The lamp housing of a sewer crawler needs its front closed. Four lenses must shine through, and each must be sealed.

The datum is the centre of an arc of 128 mm radius. The lenses stand on it at 9.5 and 28.5 degrees to either side of the top. Each has a 25 mm flange, level with the housing's front face, and a dome just under 22 mm across; a 22 x 1.5 mm O-ring lies on the flange. The housing is an arched band: its outer edge lies 20.5 mm outside the arc, and its ends are rounded at 20.5 mm about the outer lenses. Its flat foot lies 108 mm above the datum and reaches 20 mm to either side; from there straight edges run down, tangent to the rounded ends, and the foot's two corners have a radius of 8 mm. A cord seal is already in its face, and so are ten M2 threads: at radii 138 and 118 mm on the centre line, and on each side at 138 and 116 mm (19 degrees), 144.3 mm (30 degrees) and 115 mm (33.5 degrees).

The light leaves in a 25 degree beam. Submerged use, knocks against pipe walls. 120 a year.

The plate has to press five seals evenly, so it must be flat and stiff: 4 mm of 6061 aluminium, milled and anodised. A moulded cover would need a tool for 120 a year.

It repeats the housing's outline, with a 0.8 mm chamfer on the front edge where it meets pipe walls. Each lens looks through a 22 mm hole. The front of the hole opens to 26 mm over 2 mm of depth, to keep its edge out of the beam.

From behind, a recess of 25.8 mm, 1.15 mm deep, takes each O-ring. The plate lies metal to metal on the housing, so every ring is squeezed by 1.5 - 1.15 = 0.35 mm, or 23 per cent, however hard the screws are tightened. The lip left over the ring is 0.85 mm at its thinnest and thickens outward. Ten holes of 2.2 mm are counterbored 2 mm deep, which sinks the M2 heads flush.

The model, in build123d:

```python
"""Faceplate. Its back lies on z = 0 and its front is up; the centre of the lenses' arc is at x = 0, y = -52."""

import math
from build123d import *

CORD_GROOVE = (2, 1.15)
BAR_CENTRE_Z = -52
BAR_R = 128
BAR_HALF = 20.5
BAR_SEAT = (20, 56)
LED_ANGLES = (-28.5, -9.5, 9.5, 28.5)
FACE_SCREWS_POLAR = [(138, 0), (118, 0), *[(r, side * a) for side in (1, -1) for r, a in ((138, 19), (116, 19), (144.3, 30), (115, 33.5))]]
FACEPLATE_T = 4
LENS_OPENING = 22


def polar(r, angle):
    return r * math.cos(math.radians(angle)), r * math.sin(math.radians(angle))


def circles(plane, spots, d):
    with BuildSketch(plane) as sketch:
        with Locations(*spots):
            Circle(d / 2)
    return sketch.sketch


def level(z):
    return Plane.XY.offset(z)


def on_bar(r, angle):
    x, z = polar(r, 90 - angle)
    return x, BAR_CENTRE_Z + z


LEDS = [on_bar(BAR_R, angle) for angle in LED_ANGLES]
FACE_SCREWS = [on_bar(r, angle) for r, angle in FACE_SCREWS_POLAR]
SEAT_SLOPE = math.degrees(math.asin(BAR_HALF / math.dist(LEDS[-1], BAR_SEAT)) - math.atan2(LEDS[-1][1] - BAR_SEAT[1], LEDS[-1][0] - BAR_SEAT[0]))


def bar_outline(plane):
    with BuildSketch(plane) as sketch:
        with BuildLine():
            right = CenterArc(LEDS[-1], BAR_HALF, -90 - SEAT_SLOPE, 180 + SEAT_SLOPE - LED_ANGLES[-1])
            left = CenterArc(LEDS[0], BAR_HALF, -90 + SEAT_SLOPE, -180 - SEAT_SLOPE + LED_ANGLES[-1])
            ThreePointArc(right @ 1, on_bar(BAR_R + BAR_HALF, 0), left @ 1)
            FilletPolyline(left @ 0, (-BAR_SEAT[0], BAR_SEAT[1]), BAR_SEAT, right @ 0, radius=8)
        make_face()
    return sketch.sketch


EDGE = 0.8
LENS_CHAMFER, LENS_SEAL_D = 2, LENS_OPENING + 3.8

with BuildPart() as plate:
    extrude(bar_outline(Plane.XY), amount=FACEPLATE_T)
    chamfer(plate.faces().sort_by(Axis.Z)[-1].edges(), EDGE)
    with Locations(level(FACEPLATE_T)):
        with Locations(*LEDS):
            CounterSinkHole(LENS_OPENING / 2, LENS_OPENING / 2 + LENS_CHAMFER, FACEPLATE_T, 90)
        with Locations(*FACE_SCREWS):
            CounterBoreHole(1.1, 2.1, 2, FACEPLATE_T)
    extrude(circles(Plane.XY, LEDS, LENS_SEAL_D), amount=CORD_GROOVE[1], mode=Mode.SUBTRACT)

result = plate.part
```
